- One of two uprights that hang a mower's cutting deck on its lift links. 200 a year.
- Datum: lower link pivot with the deck at mid height; x rearward, z up, in mm.
- Upper link pivot at (-367, 270). Both pivots take M12 bolts; the links run 2 mm outside the upright's outer face.
- The deck's flat top lies at z 15, from x -447 to -65. Behind that its rear wall drops away, and the lower pivot lies outside it.
- A chassis tube crosses above: x -263 to -163, underside at z 145. The deck rises 45 in use, and must be stopped before 50 when a hump throws it up.
- Load: half of an 82 kg deck, doubled for shocks. On a 50° bank the deck also pulls sideways with 0.6 kN, shared by four pivots.
- Wet grass, mud and stones.

The two pivots lie 270 mm apart in height, one ahead of the chassis tube and one behind the deck. A single flat plate can reach both: it stands along the deck's top, drops a tail behind the rear wall to the lower pivot, and sends an arm up ahead of the tube.

Its upper edge under the tube lies at z 97. After a rise of 48 mm it meets the tube, so the plate is its own stop, 3 mm past the highest cut.

Sideways load sets the thickness. One pivot takes 0.6/4 kN, doubled to 0.3 kN, some 140 mm above the arm's neck. On a section about 99 × 8 mm that is around 40 MPa. I keep S355 for the knocks that can't be counted.

It is laser-cut, with 12.3 mm pivot holes and a 30 mm radius at the root of the arm. The long straight foot gives 370 mm of weld on the thin deck.

The part in OpenSCAD (millimetres):

```openscad
// Deck hanger. x and z are the machine's: the lower link pivot, the brief's datum, lies at (-153, 190). y = 0 is the middle of the plate's thickness.

$fn = 96;

WALL_Y = 500;
CROSS_X = -366;
CROSS_H = 50;
CROSS_Z = 360;
DECK_TOP = 205;
DECK_HALF = 645;
RAMP_FOOT_X = -600;
DECK_CORNER_X = -300;
DECK_REAR_X = -58;
DECK_REAR_HALF = 135;
LINK_L = 300;
LINK_T = 15;
LIFT_RANGE = [-60, 45];
ROCKER = [147, 190];
UPPER_PIVOT = [-220, 460];
HANGER_T = 8;
BUSH_FLANGE_T = 1.5;
END_FLOAT = 0.5;
STAND_OFF = BUSH_FLANGE_T + END_FLOAT;
eps = 0.1;

function unit(v) = v / norm(v);
function turned(v, a) = [v.x * cos(a) - v.y * sin(a), v.x * sin(a) + v.y * cos(a)];

// The arc of a corner between the directions in and on; a positive turn is to the left.
function corner_arc(here, in, on, radius) =
    let (
        turn = atan2(cross(in, on), in * on),
        start = here - in * radius * tan(abs(turn) / 2),
        spoke = turned(in, -90 * sign(turn)) * radius,
        centre = start - spoke,
        steps = max(2, ceil($fn * abs(turn) / 360))
    )
    [for (i = [0 : steps]) centre + turned(spoke, turn * i / steps)];

// A face through corners [x, y] or [x, y, radius].
module rounded(corners) {
    n = len(corners);
    points = [for (c = corners) [c[0], c[1]]];
    polygon([
        for (k = [0 : n - 1])
            each len(corners[k]) > 2
                ? corner_arc(points[k],
                             unit(points[k] - points[(k + n - 1) % n]),
                             unit(points[(k + 1) % n] - points[k]),
                             corners[k][2])
                : [points[k]]
    ]);
}

// Round holes through the plate.
module holes(diameter, places) {
    for (p = places)
        translate([p.x, p.y, 0])
            cylinder(d = diameter, h = HANGER_T + 2 * eps, center = true);
}

CROSS_LOW = CROSS_Z - CROSS_H / 2;
LOWER_PIN = ROCKER - [LINK_L, 0];  // the links lie level at mid height
UPPER_PIN = UPPER_PIVOT - [LINK_L, 0];
LINK_Y = WALL_Y - STAND_OFF - LINK_T / 2;
HANGER_Y = LINK_Y - LINK_T / 2 - STAND_OFF;  // its outer face

edge = DECK_CORNER_X + (DECK_REAR_X - DECK_CORNER_X) * (DECK_HALF - HANGER_Y + HANGER_T) / (DECK_HALF - DECK_REAR_HALF) + 0.2;
x0 = LOWER_PIN.x;
z0 = LOWER_PIN.y;
x1 = UPPER_PIN.x;
z1 = UPPER_PIN.y;
rib = DECK_TOP + 48;
stop = CROSS_LOW - LIFT_RANGE[1] - 3;  // it meets the front cross tube if the ground lifts the deck past its highest cut

module hanger() {
    rotate([90, 0, 0])
        difference() {
            linear_extrude(height = HANGER_T, center = true)
                rounded([
                    [RAMP_FOOT_X + 12, DECK_TOP],
                    [edge, DECK_TOP],
                    [edge, z0 - 24],
                    [x0 + 24, z0 - 24, 22],
                    [x0 + 24, z0 + 30, 22],
                    [edge + 15, rib, 40],
                    [CROSS_X + 30, stop, 40],
                    [x1 + 56, stop, 30],
                    [x1 + 22, z1 + 23, 20],
                    [x1 - 22, z1 + 23, 20]
                ]);
            holes(12.3, [LOWER_PIN, UPPER_PIN]);
        }
}

hanger();
```
